Requirements for a plug that closes a threaded hole in the end cap of a pneumatic rotary table, and serves as the last stop for the piston behind it. Depths are from the cap's outer face.

1. Thread in the cap: M10 x 1, from 2.4 to 17 mm deep.
2. At its mouth is a 10.8 mm recess, 2.4 mm deep, for an O-ring of 8 x 1.5.
3. A loose washer, 12.5 outside, 10.1 inside and 1 mm thick, lies on the cap's face and backs the O-ring.
4. The piston's steel face normally stops 18.1 mm deep. After a harder knock the plug must catch it 0.8 mm further out.
5. Air at 0.7 MPa, proof 1.2.
6. Users remove the plug with an ordinary key to fit an adjuster. Tightening torque is 3.5 N m.
7. The head may stand out 3 mm at most beyond the washer.
8. 4,000 a year.

This is bar work: free-cutting steel, turned and threaded, with a broached socket, then nickel plated against rust.

The tip has to stand 18.1 - 0.8 = 17.3 mm deep. Adding the 1 mm washer makes the shank 18.3 mm long under the head. The tip is solid steel, because it takes the piston's blow.

Under the head, a 10 mm land fills the washer's bore. Below it a neck of 8.4 mm, 2.4 mm long, holds the O-ring. With the 10.8 mm recess round it, the 1.5 mm cord is squeezed to 1.2.

The head matches the washer at 12.5 mm and is only 1.5 mm thick, so the 5 mm hexagon socket, 3 mm deep, runs down into the neck. There 1.3 mm of wall remains at its corners, and 3.5 N m twists it at about 40 MPa. A 5.1 mm pilot hole goes deeper than the socket, to leave room for the broach's chips.

The model, in build123d:

```python
"""Stop plug. The head bears on the washer at z = 0, so the cap's outer face is z = -1; the shank points to -z."""

import math
from build123d import *

M10_FINE = (10, 1, 9, 10)
DRILL_POINT = 140
EDGE = 0.3
BODY_LENGTH = 103
BODY_END = BODY_LENGTH / 2
FRONT_CAP = 14
SPIGOT_LENGTH = 3
STOP_GLAND_DEPTH = 2.4
MODULE = 1
TEETH = 18
PITCH_R = MODULE * TEETH / 2
RACK_END = 32.5
SWING = 190
MM_PER_DEGREE = math.radians(PITCH_R)
HALF_STROKE = SWING / 2 * MM_PER_DEGREE
END_GAP = BODY_END - SPIGOT_LENGTH - RACK_END - HALF_STROKE  # from the piston's face at its normal stop to the inner end of the cap's thread, 17 mm deep
PLUG_HEAD_D, PLUG_HEAD_HEIGHT, PLUG_KEY, PLUG_KEY_DEPTH, PLUG_MOUTH_D = 12.5, 1.5, 5, 3, 6
PLUG_PILOT_D, PLUG_DRILL_DEPTH = 5.1, 4  # chip room under the socket
WASHER_THICKNESS = 1
PLUG_NECK_D = 8.4
PLUG_NECK_END = WASHER_THICKNESS + STOP_GLAND_DEPTH
OVERTRAVEL = 0.8  # past the piston's normal stop; a harder knock ends here, steel on the plug's steel tip
PLUG_LENGTH = round(WASHER_THICKNESS + FRONT_CAP + SPIGOT_LENGTH + END_GAP - OVERTRAVEL, 1)


def point_length(d, angle=DRILL_POINT):
    return d / 2 * math.tan(math.radians(90 - angle / 2))


def turned(*outline):
    """A solid of revolution about Z from its outline as (diameter, z)."""
    with BuildPart() as solid:
        with BuildSketch(Plane.XZ):
            Polygon(*[(d / 2, z) for d, z in dict.fromkeys(outline)], align=None)
        revolve(axis=Axis.Z)
    return solid.part


def sink(*steps):
    """Sinks a stepped hole, given as (diameter, depth) from its mouth, at each active location."""
    add(turned((0, 0), *[(d, -depth) for d, depth in steps], (0, -steps[-1][1])), mode=Mode.SUBTRACT)


def drilled_hole(d, depth, point=DRILL_POINT):
    sink((d, 0), (d, depth), (0, depth + point_length(d, point)))


d = M10_FINE[0]
run = (d - PLUG_NECK_D) / 2
with BuildPart() as plug:
    add(turned((0, PLUG_HEAD_HEIGHT), (PLUG_HEAD_D - 2 * EDGE, PLUG_HEAD_HEIGHT), (PLUG_HEAD_D, PLUG_HEAD_HEIGHT - EDGE), (PLUG_HEAD_D, 0),
               (d, 0), (d, -WASHER_THICKNESS), (PLUG_NECK_D, -WASHER_THICKNESS), (PLUG_NECK_D, -PLUG_NECK_END), (d, -PLUG_NECK_END),
               (d, run - PLUG_LENGTH), (PLUG_NECK_D, -PLUG_LENGTH), (0, -PLUG_LENGTH)))
    with Locations((0, 0, PLUG_HEAD_HEIGHT)):
        drilled_hole(PLUG_PILOT_D, PLUG_DRILL_DEPTH)
        sink((PLUG_MOUTH_D, 0), (0, PLUG_MOUTH_D / 2))
    with BuildSketch(Plane.XY.offset(PLUG_HEAD_HEIGHT)):
        RegularPolygon(PLUG_KEY / 2, 6, major_radius=False)
    extrude(amount=-PLUG_KEY_DEPTH, mode=Mode.SUBTRACT)

result = plug.part
```
